At one end of a server's flat stainless coolant manifold, 6 l/min rises through an 11 mm port and must leave forward into a corrugated stainless hose, at 6.9 bar and without bursting at three times that. Measured from the port's axis on the manifold's top face, the manifold ends 10 mm outboard and 9.5 mm forward, a coupling 15 mm across stands 28 mm inboard and 15.5 mm rearward, and the hose (cuff 12.0, bore 11) lies level 8 mm above the face with its end 7.5 mm forward. The hose is joined last, with a tool that must reach all round it, and it pulls and bends sideways in use; 20,000 pieces are needed a year.

The block is sawn and milled from 304 stainless and brazed to the manifold, so no seal is left to age. It measures 20 x 28 x 16 mm.

A 12 mm room is milled up from the foot, 14 deep, which leaves a 2 mm roof. An 11 mm bore, the same as the hose's, meets it from the front. The socket for the cuff is 12.1 wide and 6 deep, with just under 2 mm of wall above and below.

The front face stands 13.5 mm forward of the port, 4 mm past the manifold's edge, so a laser can weld right round the hose.

Against the hose's side load, a wing 9 wide, 18 long and 12 high widens the foot inboard. It ends 19 mm from the port's axis, 1.5 mm short of the coupling. The foot then has about 530 mm² of braze. The upper long edges have 2 mm chamfers.

The part in CadQuery (millimetres):

```python
"""Return block."""

import cadquery as cq

BRAZE_GAP = 0.05
MAIN_HOSE = (12, 12.8, 11)
SOCKET_L = 6
END_BLOCK, END_FACE, END_CHAMFER, END_WING = (20, 28, 16), -13.5, 2, (9, 18, 12)  # about the main port
END_ROOM = (12, 14)

END_AXIS, END_REAR = END_BLOCK[2] / 2, END_FACE + END_BLOCK[1]


def make_return_block():
    """Its face stands out past the manifold's edge, and its wing widens its foot."""
    block = (
        cq.Workplane("XY", origin=(-END_BLOCK[0] / 2, END_FACE, 0))
        .box(*END_BLOCK, centered=False)
        .edges("|Y and >Z")
        .chamfer(END_CHAMFER)
    )
    wing = cq.Workplane("XY", origin=(END_BLOCK[0] / 2, END_REAR - END_WING[1], 0)).box(*END_WING, centered=False)
    room = cq.Workplane("XY").circle(END_ROOM[0] / 2).extrude(END_ROOM[1])
    front = cq.Workplane("XZ", origin=(0, END_FACE, END_AXIS))
    bore = front.circle(MAIN_HOSE[2] / 2).extrude(END_FACE)
    socket = front.circle(MAIN_HOSE[0] / 2 + BRAZE_GAP).extrude(-SOCKET_L)
    return block.union(wing).cut(room).cut(bore).cut(socket)


result = make_return_block()
```
